A cable chain, 76 mm wide over its links, lies along the top of a beam and needs a flat bed. Take the beam's mid-length and its front edge as datum. The beam is 72 mm deep, ends at 290 mm on the right, and has a T-slot for square M4 nuts 53 mm behind the front edge, with a 2 mm lip. Its back face is bolted to a stand. The chain's middle is 41 mm behind the edge. Its steel foot, 2 mm thick, is fixed with M5 screws at −46 and −17 mm, 27 mm to each side of that middle. From there the chain runs to the right, and the middle of its bend rolls as far as 236 mm. The links pass 11 mm above the beam's top. Chain and lines weigh about a kilogram. 300 beds are needed a year.

A plain bar does this job, so I saw the bed from aluminium flat bar and only drill and tap it.

It is 10 mm thick, which leaves 1 mm under the links and gives the foot's screws full threads without nuts. It runs from −56 mm, just past the foot's last screws, to 290 mm, level with the beam's end and well past the last point where the links lie flat. At 80 mm it reaches 1 mm past the chain in front and 3 mm behind. That brings it 10 mm past the beam's back edge, so the stand must end no higher than the beam's top.

Flat bar is stocked 80 mm wide, and the bed keeps that full width. At 78 mm, 1 mm wider than the chain on each side, it would carry the chain as well, but each bed would need a long edge milled.

Three M4 screws, at 20, 140 and 260 mm, hold it to nuts in the slot. Their heads sink 5.5 mm and lie 1.5 mm below the surface, where the chain cannot catch them. The 4.5 mm left under each head, the lip and the nut suit a 10 mm screw.

CAD program (CadQuery, mm):

```python
"""Chain shelf."""

import cadquery as cq

BOTH = (-1, 1)
CLEAR = {2.5: 2.9, 3: 3.4, 4: 4.5, 5: 5.5, 6: 6.6, 8: 9}
HEAD_ROOM = {3: 6.4, 4: 7.5, 5: 9.5, 6: 11, 8: 14}

BEAM_END = 300
END_T = 10
FRAME_END = BEAM_END - END_T
SHELF_SLOT_Y = 53
CHAIN_START = (14, 41, 89)
CHAIN_Y = CHAIN_START[1]
SHELF_LEFT, SHELF_FRONT, SHELF_BACK, SHELF_T = -56, 2, 82, 10  # 80 x 10 flat bar at its full width
PORT_BLOCK_X = -6
PORT_BLOCK_T = 22
FOOT_SCREW_Y = 27
FOOT_SCREWS = [(x, CHAIN_Y + s * FOOT_SCREW_Y) for x in (-46, PORT_BLOCK_X - PORT_BLOCK_T / 2) for s in BOTH]

result = (
    cq.Workplane("XY")
    .box(FRAME_END - SHELF_LEFT, SHELF_BACK - SHELF_FRONT, SHELF_T, centered=False)
    .translate((SHELF_LEFT, SHELF_FRONT, 0))
    .faces(">Z")
    .workplane(origin=(0, 0, SHELF_T))
    .pushPoints([(x, SHELF_SLOT_Y) for x in (20, 140, 260)])
    .cboreHole(CLEAR[4], HEAD_ROOM[4], 5.5)
    .faces(">Z")
    .workplane(origin=(0, 0, SHELF_T))
    .pushPoints(FOOT_SCREWS)
    .hole(5)
)
```
